- One of two opposed gripper fingers that hold steel parts by a flat spigot, 8 to 12 mm thick and 22 mm wide.
- Datum: gripper centre line with jaws closed, and the jaw's seat face; X outward, Z along the finger. The jaw opens 4 mm outward.
- Seat: 10 mm wide, from 10 to 28.5 mm out. M3 threads 6.5 mm deep at 13.25 and 25.25 mm, each with a 5 mm sleeve standing 2.1 mm proud.
- The spigot's end must stop 43 to 44 mm above the seat. The grip acts at 47.5 mm; nothing above 50 mm.
- The opposite finger's stop crosses the centre line by 1.1 mm in the -Y half of the width when closed. In the +Y half it ends 1.5 mm short of the line.
- Load: 93 N grip, 250 N along the finger.
- Changed by hirers with the gripper mounted; knocks are likely.
- 3,000 a year.

Stress is low; what wears is the edge that meets steel parts. So the finger is milled from 42CrMo4 rather than aluminium, at the price of mass.

Only a lip at the tip grips. It is 25 mm wide for the 22 mm spigot and stands 3.1 mm from the centre line when closed, so an 8 mm spigot is always clamped. A notch behind it keeps the rest clear.

Below the notch a nose stops the spigot 43.3 mm above the seat. It is long in the +Y half and short in the -Y half, so it passes the opposite finger's stop.

The root is 27.1 mm wide and covers the seat; from 12.5 mm up, the back tapers at 28° to a tip about 10 mm thick. Grip tries to lift the inner screw with 93 x 47.5 / 15.25 = 290 N, little for an M3. The counterbores run out through the taper, so a key reaches both screws from the tip.

The part in build123d (millimetres):

```python
"""Left finger. X = 0 is its inner face, 4.1 mm outward of the gripper's centre line with jaws closed; Z = 0 is the seat."""

from math import radians, tan
from build123d import *

SIDES = (-1, 1)
JAW_STROKE = 4
LENGTH = 65
LEAD_IN, EDGE_BREAK = 0.3, 0.2
JAW_STEP_X = 10
JAW_OUTER_X = LENGTH / 2 - JAW_STROKE
FINGER_HOLE_PITCH = 12  # finger face: 2 x M3 with seats for 5 mm centring sleeves
FINGER_HOLE_XS = [(JAW_STEP_X + JAW_OUTER_X + i * FINGER_HOLE_PITCH) / 2 for i in SIDES]
FINGER_SLEEVE_D = 5
FINGER_SEAT_DEPTH = 2.25
FINGER_X = 4.1
FINGER_LENGTH, FINGER_ROOT, FINGER_TIP, FINGER_THICKNESS = 49, 27.1, 9.2, 20
SHOULDER_Z, TAPER_ANGLE, TIP_BLEND = 12.5, 28, 8
STEP_Z, STEP_X, STEP_R, WAIST_Z = 14.7, 17.5, 2, 31
NOSE_Z, NOSE_R, NOSE_LONG, NOSE_SHORT, NOSE_LAP_GAP = 37.2, 4.1, 5.2, 2.6, 0.5
PAD_X, PAD_THICKNESS = 2.4, 25
GRIP_PROFILE = [(-NOSE_LONG, 42.9), (-1, 43.3), (-0.1, 44.1), (-0.1, 44.8), (0.4, 45.3), (0.4, 46.1), (-1, 46.1), (-1, FINGER_LENGTH)]
NOSE_BLEND, LIP_BLEND = 0.5, 0.4
FACET_FROM, FACET_TO, FACET_DROP = 2.8, 12.4, 1
FINGER_SCREW_XS = [x - FINGER_X for x in FINGER_HOLE_XS]
FINGER_HOLE_D, FINGER_HEAD_D, FINGER_FLANGE = 3.4, 6, 10.3
RUN_OUT_WIDTH, RUN_OUT_LAND = 5, 0.7  # blunts the rim where a counterbore leaves the taper


def grip_outline(nose):
    """A finger's gripping side from the tip to the root of a nose of that length."""
    (x0, z0), (x1, z1), *notch, lip, tip = GRIP_PROFILE
    corner = (-nose, z0 + (z1 - z0) * (-nose - x0) / (x1 - x0), NOSE_BLEND)
    return [tip, (*lip, LIP_BLEND), *reversed(notch), (x1, z1), corner, (-nose, NOSE_Z)]


def pad_outline(nose):
    return [(PAD_X, NOSE_Z), (PAD_X, FINGER_LENGTH), *grip_outline(nose)]


def finger_back(stepped):
    """A finger's outer edge from seat to tip."""
    taper = tan(radians(TAPER_ANGLE))
    edge = [(FINGER_ROOT, 0), (FINGER_ROOT, SHOULDER_Z)]
    if stepped:
        edge += [(FINGER_ROOT - (STEP_Z - SHOULDER_Z) * taper, STEP_Z), (STEP_X, STEP_Z, STEP_R), (STEP_X, WAIST_Z)]
    x, z = edge[-1]
    return edge + [(FINGER_TIP, z + (x - FINGER_TIP) / taper, TIP_BLEND), (FINGER_TIP, FINGER_LENGTH)]


def run_outs(stepped):
    """For each counterbore that leaves the taper: its X, and the Z of its run-out's round end."""
    tip_x, tip_z, _ = finger_back(stepped)[-2]
    reach = FINGER_HEAD_D / 2 + RUN_OUT_LAND - tip_x
    in_taper = FINGER_SCREW_XS[:1] if stepped else FINGER_SCREW_XS
    return [(x, tip_z - (x + reach) / tan(radians(TAPER_ANGLE)) + RUN_OUT_WIDTH / 2) for x in in_taper]


def outline(corners, plane=Plane.XY):
    with BuildSketch() as sketch:
        Polygon(*[c[:2] for c in corners], align=None)
        for x, y, radius in (c for c in corners if len(c) > 2 and c[2]):
            fillet(sketch.vertices().sort_by_distance((x, y, 0))[0], radius)
    return plane * sketch.sketch


def turned(corners):
    with BuildPart() as part:
        revolve(outline(corners, Plane.XZ), Axis.Z)
    return part.part


def bored(d, depth, lead_in=0):
    mouth = [(d / 2 + lead_in, 0)] if lead_in else []
    return turned([(0, 0), *mouth, (d / 2, lead_in), (d / 2, depth), (0, depth)])


def holes(hole, along, mouths):
    """Sinks a hole into the piece being built, at each mouth."""
    with Locations(*[Plane(mouth, z_dir=along).location for mouth in mouths]):
        add(hole, mode=Mode.SUBTRACT)


UP = (0, 0, 1)
stepped = False

profile = [*finger_back(stepped), (PAD_X, FINGER_LENGTH), (PAD_X, GRIP_PROFILE[0][1]), (-NOSE_LONG, NOSE_Z), (0, NOSE_Z, NOSE_R), (0, 0)]
face = FINGER_THICKNESS / 2
with BuildPart() as part:
    extrude(outline(profile, Plane.XZ), face, both=True)
    extrude(outline(pad_outline(NOSE_LONG), Plane.XZ), PAD_THICKNESS / 2, both=True)
    with Locations((-NOSE_SHORT, NOSE_LAP_GAP, 0)):  # half of the nose gives way to the other finger's
        Box(NOSE_LONG, PAD_THICKNESS, FINGER_LENGTH, align=(Align.MAX, Align.MAX, Align.MIN), mode=Mode.SUBTRACT)
    corner_x, corner_z, _ = grip_outline(NOSE_SHORT)[-2]
    fillet(part.edges().filter_by(Axis.Y).sort_by_distance((corner_x, -face, corner_z))[0], NOSE_BLEND)
    pads = part.faces().filter_by(Axis.Y).sort_by(Axis.Y)
    chamfer(pads[0].edges() + pads[-1].edges(), EDGE_BREAK)
    if stepped:
        facet = [(FACET_FROM, face), (FACET_TO, face - FACET_DROP), (FINGER_ROOT, face - FACET_DROP), (FINGER_ROOT, face)]
        extrude(outline(facet), FINGER_LENGTH, dir=UP, mode=Mode.SUBTRACT)
    holes(bored(FINGER_SLEEVE_D, FINGER_SEAT_DEPTH, LEAD_IN), UP, [(x, 0, 0) for x in FINGER_SCREW_XS])
    holes(bored(FINGER_HOLE_D, FINGER_FLANGE), UP, [(x, 0, 0) for x in FINGER_SCREW_XS])
    holes(bored(FINGER_HEAD_D, FINGER_LENGTH), UP, [(x, 0, FINGER_FLANGE) for x in FINGER_SCREW_XS])
    for x, z in run_outs(stepped):
        with BuildSketch(Plane.YZ.offset(x)):
            SlotCenterPoint((0, z + RUN_OUT_WIDTH / 2), (0, z), RUN_OUT_WIDTH)
        extrude(amount=FINGER_HEAD_D, mode=Mode.SUBTRACT)

result = part.part
```
